One flank of a V-belt pulley's groove is needed, 20,000 a year, to turn with a steel post at up to 8,000 rpm in a dry, dusty case. Heights count from the post's lower end: its foot is 56 mm across from 0 to 21 mm, with two ring grooves 2.5 mm deep and four notches 2 mm deep, and the 26° belt, 30 mm wide at its 200 mm outside diameter, has its centre at 53 mm. The belt presses this flank with 3,660 N over half a turn, centred 93 mm from the axis, and drives it with 75 N m, while the opposite sheave's hub, 67 mm across at 31 mm and 70.5 mm at 55 mm, reaches down to 23 mm and must turn and slide freely.

At this volume the sheave is die cast in A380 directly round the foot, whose grooves and notches hold it without screws. The lowest millimetre of steel stays bare for the die to close on.

The belt bends the flank like a dish. On a simple radial strip, a plain web of 5.4 mm would see about 300 MPa at its root, against a yield of 160 MPa. Twelve ribs, 4 to 5 mm thick at their free edge, therefore stand behind the web and also shed belt heat. Their edges slope at about 20° to the belt's plane and run out on the hub's solid cone, which avoids a sharp step there.

A recess 69.5 mm across at its floor takes the opposite hub and opens with 3° of draft. The rim is 4.5 mm thick. A 65 mm spigot, 8 mm long, gives the lathe a grip, so that the belt face can be turned true to the post.

The model, in FreeCAD:

```python
"""Fixed sheave; z = 0 is the groove's middle plane, 53 mm above the post's lower end."""

import math
import FreeCAD as App
import Part
from FreeCAD import Vector

ANCHOR_D, ANCHOR_L = 56, 21
RING_AT, RING_W, RING_DEPTH = 3.5, 3.5, 2.5  # two grooves hold the casting against rocking
KEY_W, KEY_DEPTH = 6, 2  # four notches between them take the torque
SHUT_OFF = 1  # bare steel on which the die closes
SPIGOT_D, SPIGOT_L, NOSE_D = 65, 8, 67  # the end of both castings' hubs
SPACER_T = 1  # sets the belt's slack
NOSE_L = 31  # from the groove's middle plane down to the bare steel end of the opposite hub, which stops on the spacer
MID = ANCHOR_L + SPACER_T + NOSE_L  # the groove's middle plane above the post's lower end
SHEAVE_D = 200
RIM_GAP = 30  # takes a 30 mm variable-speed belt
CONE = 13  # half the groove's angle
LAND_D = 86  # flat middle of both belt faces
LAND = RIM_GAP / 2 - (SHEAVE_D - LAND_D) / 2 * math.tan(math.radians(CONE))
EDGE = 0.5  # chamfer of turned edges
DRAFT = 3
FIXED_RIM_T = 4.5
UNDER = -RIM_GAP / 2 - FIXED_RIM_T
RECESS_D, RECESS = NOSE_D + 2.5, NOSE_L + SPACER_T  # takes the other hub's nose
WEB, RIBS, RIB_T = 5, 12, 4  # the ribs stiffen and cool the web
RIB_FOOT = -RECESS - 8  # they run out at a flat angle on the hub's solid cone
PINS = 4
RIM = SHEAVE_D / 2
ANCHOR_RINGS = RING_AT, ANCHOR_L - RING_AT - RING_W
AXIS = Vector(0, 0, 1)


def turned(outline):
    """Revolves an outline about z; a third number chamfers (+) or fillets (-) its corner."""
    points = [Vector(p[0], 0, p[1]) for p in outline]
    edges = []
    last = points[-1]
    for i, point in enumerate(points):
        size = outline[i][2] if len(outline[i]) == 3 else 0
        before = (points[i - 1] - point).normalize()
        after = (points[(i + 1) % len(points)] - point).normalize()
        half = before.getAngle(after) / 2
        reach = size if size >= 0 else -size / math.tan(half)
        start, end = point + before * reach, point + after * reach
        edges.append(Part.LineSegment(last, start).toShape())
        if size > 0:
            edges.append(Part.LineSegment(start, end).toShape())
        elif size < 0:
            middle = point + (before + after).normalize() * (-size / math.sin(half) + size)
            edges.append(Part.Arc(start, middle, end).toShape())
        last = end
    return Part.Face(Part.Wire(edges)).revolve(Vector(0, 0, 0), AXIS, 360)


def lean(height, angle=DRAFT):
    return height * math.tan(math.radians(angle))


def halfway(edge):
    return edge.valueAt(edge.getParameterByLength(edge.Length / 2))


def blend(body, edges, radius):
    """Fillets edges in a fixed order, so that the piece comes out the same each time."""
    edges = sorted(edges, key=lambda e: [round(v, 2) for v in halfway(e)])
    return body.makeFillet(radius, edges)


def groove(outer, root, z, wide, *edge):
    """Corners of a square groove, going up."""
    return [(outer / 2, z, *edge), (root / 2, z), (root / 2, z + wide), (outer / 2, z + wide, *edge)]


def hub_end(foot):
    """Corners of a casting's spigot, round the anchor that stands at this height."""
    end = foot + SHUT_OFF
    return [(0, end), (SPIGOT_D / 2, end, EDGE), (SPIGOT_D / 2, end + SPIGOT_L), (NOSE_D / 2, end + SPIGOT_L)]


def anchor():
    rings = [corner for z in ANCHOR_RINGS for corner in groove(ANCHOR_D, ANCHOR_D - 2 * RING_DEPTH, z, RING_W, EDGE)]
    foot = turned([(0, 0), (ANCHOR_D / 2, 0, EDGE), *rings, (ANCHOR_D / 2, ANCHOR_L), (0, ANCHOR_L)])
    key_l = ANCHOR_L - 2 * RING_AT - RING_W
    key = Part.makeBox(2 * KEY_DEPTH, KEY_W, key_l,
                       Vector(ANCHOR_D / 2 - KEY_DEPTH, -KEY_W / 2, (ANCHOR_L - key_l) / 2))
    return foot.cut([key.rotated(Vector(0, 0, 0), AXIS, i * 360 / PINS) for i in range(PINS)])


wall, knee = RECESS_D / 2 + WEB, -RECESS - 2
rib_top = RIB_T / 2 + lean(-RIB_FOOT, DRAFT / 2)
rib_section = Part.Face(Part.makePolygon([
    Vector(0, -RIB_T / 2, RIB_FOOT),
    Vector(0, RIB_T / 2, RIB_FOOT),
    Vector(0, rib_top, 0),
    Vector(0, -rib_top, 0),
    Vector(0, -RIB_T / 2, RIB_FOOT),
]))
# the rib runs towards -x, clear of the turned ring's seam
rib = rib_section.extrude(Vector(-RIM, 0, 0)).common(
    turned([(wall - 2, knee), (RECESS_D / 2, RIB_FOOT), (RIM - 2 * WEB, UNDER), (RIM - WEB, UNDER + 2), (wall - 2, -LAND - 2)])
)
ribs = [rib.rotated(Vector(0, 0, 0), AXIS, (i + 0.5) * 360 / RIBS) for i in range(RIBS)]

body = turned([*hub_end(-MID), (wall, knee, -3), (wall + lean(RECESS), -LAND - WEB, -3), (RIM - WEB, UNDER), (RIM, UNDER, EDGE), (RIM, -RIM_GAP / 2, EDGE),
               (LAND_D / 2, -LAND), (RECESS_D / 2 + lean(RECESS), -LAND, -1), (RECESS_D / 2, -RECESS, -3), (0, -RECESS)])
sheave = body.multiFuse(ribs)
all_ribs = Part.makeCompound(ribs)


def at_joint(edge):
    """Tells whether an edge lies where a rib meets the turned body."""
    middle = Part.Vertex(halfway(edge))
    return all(middle.distToShape(s)[0] < 0.001 for s in (body, all_ribs))


sheave = blend(sheave, [e for e in sheave.Edges if at_joint(e)], 1)
sheave = sheave.cut(anchor().translated(Vector(0, 0, -MID)))

result = sheave
Part.show(result)
```
